Everything on a mower's lifting deck hangs on this part, 37 kg in all. Positions are from the crankshaft axis. The engine, above, has an 80 mm pilot and three M8 feet on a 203 mm circle, one of them straight ahead. An alternator stands 220 mm behind on two M8 ears, 72 mm either side of the centreline, and must swing 15 degrees in and 7 out about one ear to fit and tension its belt, which runs underneath; a 36 mm nose round its shaft reaches into the plate. Lifting hangers, 4 mm thick with 24 mm tabs, are welded on 95 mm ahead and 196 mm behind, 230.5 mm out to each side. Below, a 500 mm cutter turns inside a welded ring wall of 263 mm radius. The hull is 572 mm wide inside, with ribs standing in 22 mm at 94 and 253 mm behind. A clutch stop, 4 mm thick with a 16 mm tab, is welded on below, 74 mm behind on the centreline; it takes the torque of the cutter's brake. The clutch's lead passes through a grommet for a 14 mm hole, 120 mm behind and 10 mm to the right. Covers are screwed on above and below with four M6 each: above at 181 and 266 mm behind, 149 mm out to each side; below at 44 mm ahead and 140 mm behind, 80 mm out. One more M6 holds a relay on top, 176 mm behind and 110 mm to the right. It works in wet clippings; 600 a year.

One flat plate can hold engine, alternator and hangers in their true positions, because the laser cuts every hole in one setting. A radius of 268 mm leaves 5 mm outside the ring wall for its weld. Behind, the outline runs out to two rounded corners on each side, which makes room for the rear hangers and the alternator.

For thickness I take a strip between the hangers, 291 mm wide, spanning 461 mm with all 363 N in the middle. There the pilot hole, the clutch stop's slot and the end of the alternator's shaft arc leave 180 mm of it. In 4 mm S235 that gives 87 MPa; 2 mm would give 349 MPa and yield.

The alternator gets one 9 mm hole, a 9 mm arc slot at 144 mm radius, and a 40 mm wide arc for its shaft. Slots 0.2 mm larger than the tabs of the hangers and the clutch stop locate them for hand welding. Holes of 8.75 mm take pressed-in M6 nuts for the covers and the relay, and one of 14 mm takes the clutch lead's grommet.

The part in build123d (millimetres):

```python
"""Deck plate."""

import math
from functools import cache
from build123d import *

SIDES = (-1, 1)  # right, left
PLATE = 4
LEVER = 6
CLEAR = {4: 4.5, 6: 6.6, 8: 9, 10: 11, 12: 13.5}  # clearance holes, ISO 273
CLINCH_HOLE = 8.75
PLAY = 0.5  # between moving parts, and on the diameter of the engine's pilot
HALF = 290
INSIDE = HALF - PLATE
CRANKS = (291, 0)
CRANK_END = (-205, -50)
BOSS_LENGTH = 42
BUSH_LIP = 3
CRANK_OUT = INSIDE - BOSS_LENGTH - BUSH_LIP - PLAY
CRANK_IN = CRANK_OUT - LEVER
LINK_GAP = 2
HANGER_TAB = 24
TAB_PLAY = 0.2
LINK_IN = CRANK_IN - LINK_GAP - PLATE
ENGINE_X = -9
DECK_R = 268
DECK_CORNERS = [(-213, 222, 20), (-290, 148, 22)]
ENGINE_FEET, ENGINE_PILOT = 203, 80  # three M8 on the circle of vertical-shaft engines
ALTERNATOR_X = -229
ALTERNATOR_EARS = 72
ALTERNATOR_SWING = (-7, 15)
CLUTCH_STOP_X = -74
CLUTCH_STOP = 16
CLUTCH_LEAD, CLUTCH_LEAD_HOLE = (-120, -10), 14  # from the crankshaft
COVER_Y = 135
COVER_SCREWS = [(x, s * (COVER_Y + 14)) for s in SIDES for x in (-275, -190)]
GUARD_SCREWS = [(x, s * 80) for s in SIDES for x in (-140, 44)]
RUN_RELAY, RUN_RELAY_EAR = (-212, -110), 27


def polar(centre, radius, angle):
    return centre[0] + radius * math.cos(math.radians(angle)), centre[1] + radius * math.sin(math.radians(angle))


def heading(p, q):
    return math.degrees(math.atan2(q[1] - p[1], q[0] - p[0]))


def leaving(circles):
    """For a band round circles (u, v, radius), given anticlockwise: the angle at which it leaves each."""
    return [heading(a, b) - math.degrees(math.acos((a[2] - b[2]) / math.dist(a[:2], b[:2]))) for a, b in zip(circles, circles[1:] + circles[:1])]


def wrapped(circles, more=0):
    """The face that a band spans round such circles, each larger by more."""
    angles = leaving(circles)
    with BuildSketch() as face:
        with BuildLine():
            for k, (a, b) in enumerate(zip(circles[-1:] + circles, circles)):
                come, go = angles[k - 1], angles[k]
                Line(polar(a, a[2] + more, come), polar(b, b[2] + more, come))
                ThreePointArc(*[polar(b, b[2] + more, come + (go - come) % 360 * f) for f in (0, 0.5, 1)])
        make_face()
    return face.sketch


HANGERS = [x + CRANK_END[0] for x in CRANKS]
ENGINE_BOLTS = [polar((0, 0), ENGINE_FEET / 2, a) for a in (0, 120, 240)]


@cache
def make_deck_plate():
    """The crankshaft is at the origin, the top face at z = 0."""
    corners = [(x - ENGINE_X, y, r) for x, y, r in DECK_CORNERS]
    pivot = (ALTERNATOR_X - ENGINE_X, ALTERNATOR_EARS)
    with BuildPart() as plate:
        with BuildSketch():
            add(wrapped([(0, 0, DECK_R), *corners, *[(x, -y, r) for x, y, r in corners[::-1]]]))
            clinched = [(x - ENGINE_X, y) for x, y in (*COVER_SCREWS, polar(RUN_RELAY, RUN_RELAY_EAR, 0))] + GUARD_SCREWS
            for d, places in ((ENGINE_PILOT + PLAY, [(0, 0)]), (CLEAR[8], [*ENGINE_BOLTS, pivot]), (CLINCH_HOLE, clinched), (CLUTCH_LEAD_HOLE, [CLUTCH_LEAD])):
                with Locations(*places):
                    Circle(d / 2, mode=Mode.SUBTRACT)
            tight, slack = ALTERNATOR_SWING
            for radius, width in ((ALTERNATOR_EARS, 40), (2 * ALTERNATOR_EARS, CLEAR[8])):  # the alternator swings to tension the belt
                SlotArc(Edge.make_three_point_arc(*[polar(pivot, radius, a - 90) for a in (tight, 0, slack)]), width, mode=Mode.SUBTRACT)
            with Locations(*[(x - ENGINE_X, s * (LINK_IN + PLATE / 2)) for x in HANGERS for s in SIDES]):
                Rectangle(HANGER_TAB + TAB_PLAY, PLATE + TAB_PLAY, mode=Mode.SUBTRACT)
            with Locations((CLUTCH_STOP_X, 0)):
                Rectangle(CLUTCH_STOP + TAB_PLAY, PLATE + TAB_PLAY, mode=Mode.SUBTRACT)
        extrude(amount=-PLATE)
    return plate.part


result = make_deck_plate()
```
